The equipment deck of a small indoor robot, 50 a year, stands on four M4 posts at (±90, ±79) from its centre and carries about 0.7 kg of equipment and 1 kg of payload. M3 screws from below hold posts for a computer at x = -108 and -50, y = -51 and 25, for a beacon at (-19, -41.5) and (24, 1.5), and for a USB hub at (48, -77) and (70, 60); M3 screws from above hold router straps at x = -69 and 107, y = -88 and 34, and antenna brackets at x = 60.5, y = ±95 and ±107. The router lies against the underside over x = -80 to 125, y = -64 to 10, antenna couplings 13 mm thick run along y = ±126, and leads with plugs of 12 x 14, 16 x 8 and 20 x 10 mm pass through near (-122, -68).

Several of the screws from below end up between deck and router, so their heads must be flush. The same goes for the top, where the payload stands. That asks for a plate thick enough to countersink from either face.

I take 6 mm black ABS, routed from sheet: it insulates, lets radio through and is easy for users to drill. As a beam 228 mm wide over the 180 mm between posts, it bends about 0.13 mm under 10 N at the middle.

The plate is 280 x 228 mm. Its edges at y = ±114 cover the bracket screws and stay 5.5 mm clear of the antenna couplings. One slot, 46 x 18 mm with round ends, passes the leads with their plugs on. The four post holes are countersunk for M4, all others for M3, in two set-ups, one for each face.

CAD program (CadQuery, mm):

```python
"""Deck."""

import cadquery as cq

BOTH = (1, -1)
M3_CLEAR = 3.4
M4_CLEAR = 4.5
COUNTERSINK = {3: 6.8, 4: 9.1}
DECK_L = 280
DECK_W = 228
DECK_T = 6
DECK_SLOT_AT, DECK_SLOT_L, DECK_SLOT_W = (-122, -68), 46, 18
POSTS = [(90 * a, 79 * b) for a in BOTH for b in BOTH]
ROUTER_AT = (22.5, -27)
STRAPS_X = (-69, 107)
STRAP_HOLES = 122
STRAP_SCREWS = [(x, ROUTER_AT[1] + b * STRAP_HOLES / 2) for x in STRAPS_X for b in BOTH]
ANTENNA_Y = 126
MOUNT_X = 69.5
MOUNT_SCREW_X = -9
MOUNT_SCREW_Y = (19, 31)
MOUNT_SCREWS = [(MOUNT_X + MOUNT_SCREW_X, b * (ANTENNA_Y - y)) for b in (-1, 1) for y in MOUNT_SCREW_Y]
COMPUTER_AT = (-79, -13)
COMPUTER_HOLES = (58, 76)
COMPUTER_POSTS = [(COMPUTER_AT[0] + a * COMPUTER_HOLES[0] / 2, COMPUTER_AT[1] + b * COMPUTER_HOLES[1] / 2) for a in BOTH for b in BOTH]
HUB_POSTS = [(48, -77), (70, 60)]
BEACON_SCREW = 21.5
BEACON_AT = (2.5, -20)
BEACON_POSTS = [(BEACON_AT[0] + a * BEACON_SCREW, BEACON_AT[1] + a * BEACON_SCREW) for a in (-1, 1)]

top = cq.Workplane("XY", origin=(0, 0, DECK_T))
bottom = cq.Workplane(cq.Plane(origin=(0, 0, 0), xDir=(1, 0, 0), normal=(0, 0, -1)))

deck = (
    cq.Workplane("XY")
    .rect(DECK_L, DECK_W)
    .moveTo(*DECK_SLOT_AT)
    .slot2D(DECK_SLOT_L, DECK_SLOT_W, 90)
    .extrude(DECK_T)
    .copyWorkplane(top)
    .pushPoints(POSTS)
    .cskHole(M4_CLEAR, COUNTERSINK[4], 90)
    .copyWorkplane(top)
    .pushPoints(STRAP_SCREWS + MOUNT_SCREWS)
    .cskHole(M3_CLEAR, COUNTERSINK[3], 90)
    .copyWorkplane(bottom)  # from below, where y is flipped
    .pushPoints([(x, -y) for x, y in COMPUTER_POSTS + BEACON_POSTS + HUB_POSTS])
    .cskHole(M3_CLEAR, COUNTERSINK[3], 90)
)

result = deck
```
